This upright carries one end of a dispensing robot's cross beam and hides seven leads, 3 to 4.5 mm thick; 400 are needed a year. Positions run back and up from the lower front corner of its inner face: the base reaches up to 97 mm, with M6 threads at 15 and 57 by 18 and 76 and 4 mm pins at 36 by 18 and 76; the beam spans 401 to 485, with M6 threads at 42 and 59 by 409 and 477 and pins at 43.5 by 430 and 467; leads pass at 47 to 64.5 by 28 to 66 and by 420 to 466, and a 4 mm air hose crosses from the side cover into the beam at 61.5 by 460. M3 screws hold a side cover (4 and 68 by 22, 232 and 444), a top cap (4 and 68 back, 15 outward) and a front cover (15 outward, 431 and 457 up), and a stalled head pushes the beam end sideways with 63 N.

Stiffness decides here, not strength. I use a channel, 72 mm deep and 20 mm thick, with an 8 mm web against base and beam and 7 mm flanges pointing outward. The flanges make it six times as stiff sideways as the bare web: over the free 304 mm, with stiff ends, 63 N moves the beam about 0.12 mm.

The 12 mm deep channel takes the leads in two layers, and two windows in the web let them in and out. The flanges also give the M3 screws of all three covers their threads.

Such a section is extruded in 6063 and sawn to 485 mm; everything in the web is machined from the open side. M6 heads sink 3 mm into the web. Of each pair of pins, one enters a reamed hole and the other a slot, so their pitch need not match exactly.

The model, in CadQuery:

```python
"""Left column, where it stands in the robot: the lower front corner of its inner face is at (-240, 395, 18); outward is -x, back +y and up +z."""

import math
import cadquery as cq

HALF = 240
BASE_Z = 18
REAR_Y = 467
COLUMN_Y, COLUMN_W, COLUMN_COVER_T = 395, 20, 3
COLUMN_WEB, COLUMN_FLANGE = 8, 7
BEAM_Z = 461
BEAM_H = 84
BEAM_TOP = BEAM_Z + BEAM_H / 2
SHEET = 1.5
CABLE_WAY_Y, LOW_WAY_Z, HIGH_WAY_Z = (442, 459.5), (46, 84), (438, 484)  # through the left column
PITCH = {3: 0.5, 4: 0.7, 5: 0.8, 6: 1.0}
CLEARANCE = {3: 3.4, 4: 4.5, 5: 5.5, 6: 6.6}
COUNTERBORE = {3: 6.2, 4: 8.0, 5: 9.5, 6: 11.0}
DOWEL_D = 4
DOWEL_FIT = 0.02
DOWEL_FREE = DOWEL_D + DOWEL_FIT
DOWEL_SLOT = (DOWEL_D + 1.2, DOWEL_D + 2 * DOWEL_FIT)  # the slot takes the second pin of each pair

COLUMN_OUT = HALF + COLUMN_W
FLANGE_YS = (COLUMN_Y + 4, REAR_Y - 4)
FLANGE_X = -255
BEAM_PORTS = [(y, BEAM_Z + s * 34) for y in (437, 454) for s in (-1, 1)]
COLUMN_FOOT_SCREWS = [(y, z) for y in (410, 452) for z in (36, 94)]
COLUMN_FOOT_DOWELS = [(431, z) for z in (36, 94)]
COLUMN_TOP_DOWELS = [(438.5, z) for z in (448, 485)]
COLUMN_COVER_SCREWS = [(y, z) for y in FLANGE_YS for z in (40, 250, 462)]
COLUMN_CAP_SCREWS = [(FLANGE_X, y) for y in FLANGE_YS]
BEAM_COVER_SCREWS = [(FLANGE_X, BEAM_Z + 1 + j * 13) for j in (-1, 1)]


def thread_depth(d, length, grip):
    """Depth of a blind thread, with room for the tap."""
    return math.ceil(2 * (length - grip + 1.5 * PITCH[d])) / 2


web, front, rear = HALF + COLUMN_WEB, COLUMN_Y + COLUMN_FLANGE, REAR_Y - COLUMN_FLANGE

# Channel section, open outward
column = (
    cq.Workplane("XY", origin=(0, 0, BASE_Z))
    .polyline([
        (-HALF, COLUMN_Y), (-COLUMN_OUT, COLUMN_Y), (-COLUMN_OUT, front), (-web, front),
        (-web, rear), (-COLUMN_OUT, rear), (-COLUMN_OUT, REAR_Y), (-HALF, REAR_Y),
    ])
    .close()
    .extrude(BEAM_TOP - BASE_Z)
    .edges("|Z and >X").fillet(1)
    .edges("|Z and <X and (<Y or >Y)").fillet(0.5)
)

# Counterbored screw holes and dowel holes through the web
screws = COLUMN_FOOT_SCREWS + BEAM_PORTS
pairs = (COLUMN_FOOT_DOWELS, COLUMN_TOP_DOWELS)
column = (
    column.copyWorkplane(cq.Workplane("YZ", origin=(-web, 0, 0)))
    .pushPoints(screws).circle(CLEARANCE[6] / 2).cutBlind(COLUMN_WEB)
    .pushPoints(screws).circle(COUNTERBORE[6] / 2).cutBlind(COLUMN_WEB - 5)
    .pushPoints([pair[0] for pair in pairs]).circle(DOWEL_FREE / 2).cutBlind(COLUMN_WEB)
    .pushPoints([pair[1] for pair in pairs]).slot2D(*DOWEL_SLOT, 90).cutBlind(COLUMN_WEB)
)

# Tapped holes for the column cover
thread = thread_depth(3, 8, COLUMN_COVER_T)
column = (
    column.copyWorkplane(cq.Workplane("YZ", origin=(-COLUMN_OUT, 0, 0)))
    .pushPoints(COLUMN_COVER_SCREWS).circle(3 / 2).cutBlind(thread)
    .pushPoints(COLUMN_COVER_SCREWS).circle((3 - PITCH[3]) / 2).cutBlind(thread + 2 * PITCH[3])
)

# Tapped holes for the cap
thread = thread_depth(3, 6, SHEET)
column = (
    column.copyWorkplane(cq.Workplane("XY", origin=(0, 0, BEAM_TOP)))
    .pushPoints(COLUMN_CAP_SCREWS).circle(3 / 2).cutBlind(-thread)
    .pushPoints(COLUMN_CAP_SCREWS).circle((3 - PITCH[3]) / 2).cutBlind(-thread - 2 * PITCH[3])
)

# Tapped holes for the beam cover, through the front flange
column = (
    column.copyWorkplane(cq.Workplane("XZ", origin=(0, COLUMN_Y, 0)))
    .pushPoints(BEAM_COVER_SCREWS).circle(3 / 2).cutBlind(-COLUMN_FLANGE)
)

# Cable ways
y0, y1 = CABLE_WAY_Y
for z0, z1 in (LOW_WAY_Z, HIGH_WAY_Z):
    way = (
        cq.Workplane("XY")
        .box(COLUMN_WEB, y1 - y0, z1 - z0)
        .edges("|X").fillet(3.5)
        .translate((-HALF - COLUMN_WEB / 2, (y0 + y1) / 2, (z0 + z1) / 2))
    )
    column = column.cut(way)

result = column
```
